Above each battery pack in a flooded vehicle there is a shallow empty space. Use it for lift, high in the hull where it steadies the vehicle. Heights are from the hull axis.

A metal strap 30 wide crosses over each pack, its top at height 65, its middle 17 aft of the pack's. The block should come away with the strap when packs are changed. Carrying handles stand up from the pack, and their near faces are 109 fore and aft of its middle. Overhead, frame ribs leave a round opening of radius 90 about the axis, and over one pack a flat sheet lies at height 90.

Depth is 200 m. Crew handle the block on deck. There are four packs in a vehicle, so 48 blocks a year.

Closed-cell PVC foam of 200 kg/m³ stands the 20 bar, as its crush point is over 30. The block is one long section, routed from a slim piece in light cuts so that it doesn't bend away from the tool.

Its underside is flat at height 65 and is glued to the strap, so both lift off together. The top is an arc of radius 89.5, which passes 0.5 mm under both the ribs and the flat sheet. That makes it 24.5 mm thick in the middle.

I cut the width at 112. Left to run out, the arc would meet the underside in a feather edge that hands would break; at 112 the sides are still nearly 5 mm high.

The length is 209.8, which leaves about 4 mm to each handle. One block holds 0.43 litre and lifts 0.35 kg, so the four give 1.4 kg.

CAD program (CadQuery, mm):

```python
"""Strap foam. Y is the height above the hull axis; Z runs aft from the block's front end, which lies 104.9 ahead of the pack's middle."""

import cadquery as cq

HULL_R = 160
RAIL_TOP = 65
BAY_FOAM_L = 209.8
TUBE_R = 90

foam = (
    cq.Workplane("XY")
    .circle((2 * TUBE_R - 1) / 2)
    .extrude(BAY_FOAM_L)
    .intersect(
        cq.Workplane("XY", origin=(0, RAIL_TOP, 0))
        .box(2 * 56, HULL_R - RAIL_TOP, BAY_FOAM_L, centered=(True, False, False))
    )
)

result = foam
```
